An angle sensor reads a magnet, 6 mm across and 2.5 mm thick and magnetised across its diameter, that turns with a motor's hollow shaft at up to 880 rpm; this part holds it there, true to the axis. From the motor's mounting face, the magnet's near face must lie at 5.5 mm, a fixed circuit board at 5 mm, and the shaft's flat end at 6.1 mm, with a bore of 8.8 mm that is open for several millimetres above. The part must leave the magnet's field alone; the only load is the magnet's 0.5 g, and 5,000 are needed a year.

Steel round the magnet would short its field, so the holder is brass, turned from bar. Brass C360 also cuts quickly at this size.

A flange 10.4 mm across and 0.6 mm thick rests on the shaft's end. It sets the height, and keeps holder and magnet 0.5 mm from the board. The seat above it is 8.76 mm across and 2 mm long, which leaves 0.02 mm a side for adhesive in the shaft.

The pocket is 6.08 mm across and 2.5 mm deep, so the magnet lies flush with the flange. It stops on a narrow ledge, because the hole beyond is 5.5 mm. That hole lets air out as the magnet goes in.

Past the seat the holder narrows to a 7.2 mm stem, 0.7 mm high. It leaves a groove 0.8 mm wide inside the shaft, where a bead of adhesive can stand and be seen.

The part in CadQuery (millimetres):

```python
"""Magnet holder."""

import math
import cadquery as cq

LEAD_IN, EDGE = 0.3, 0.15  # chamfers of fits and of plain edges
GLUE_PLAY = 0.04  # on the diameter of bonded seats
SHAFT_BORE = 8.8
STEM_D = 7.2
STEM_BORE = 5.5
STEM_TOP = 8.8
SHAFT_Z = 6.1
HOLDER_Z, HOLDER_FLANGE_D, HOLDER_STEP = 5.5, 10.4, 8.1
HOLDER_D = SHAFT_BORE - GLUE_PLAY
SENSOR_D, SENSOR_H = 6, 2.5
SENSOR_POCKET_D = SENSOR_D + 2 * GLUE_PLAY


def half_section(outline):
    """The sketch to revolve about z, from (diameter, z) corners."""
    return cq.Workplane("XZ").polyline([(d / 2, z) for d, z in outline]).close()


def chamfered(corners):
    """An outline of (diameter, z) from square corners; a third number breaks that corner at 45 degrees."""
    outline = []
    for k, (d, z, *size) in enumerate(corners):
        if not size:
            outline.append((d, z))
            continue
        for to_d, to_z, *_ in (corners[k - 1], corners[(k + 1) % len(corners)]):
            step = size[0] / math.hypot((to_d - d) / 2, to_z - z)
            outline.append((d + (to_d - d) * step, z + (to_z - z) * step))
    return outline


pocket_top = HOLDER_Z + SENSOR_H
holder = half_section(chamfered([
    (STEM_BORE, STEM_TOP), (STEM_D, STEM_TOP, EDGE), (STEM_D, HOLDER_STEP), (HOLDER_D, HOLDER_STEP, LEAD_IN), (HOLDER_D, SHAFT_Z),
    (HOLDER_FLANGE_D, SHAFT_Z), (HOLDER_FLANGE_D, HOLDER_Z, EDGE), (SENSOR_POCKET_D, HOLDER_Z, LEAD_IN), (SENSOR_POCKET_D, pocket_top),
    (STEM_BORE, pocket_top)])).revolve(360, (0, 0, 0), (0, 1, 0))

result = holder
```
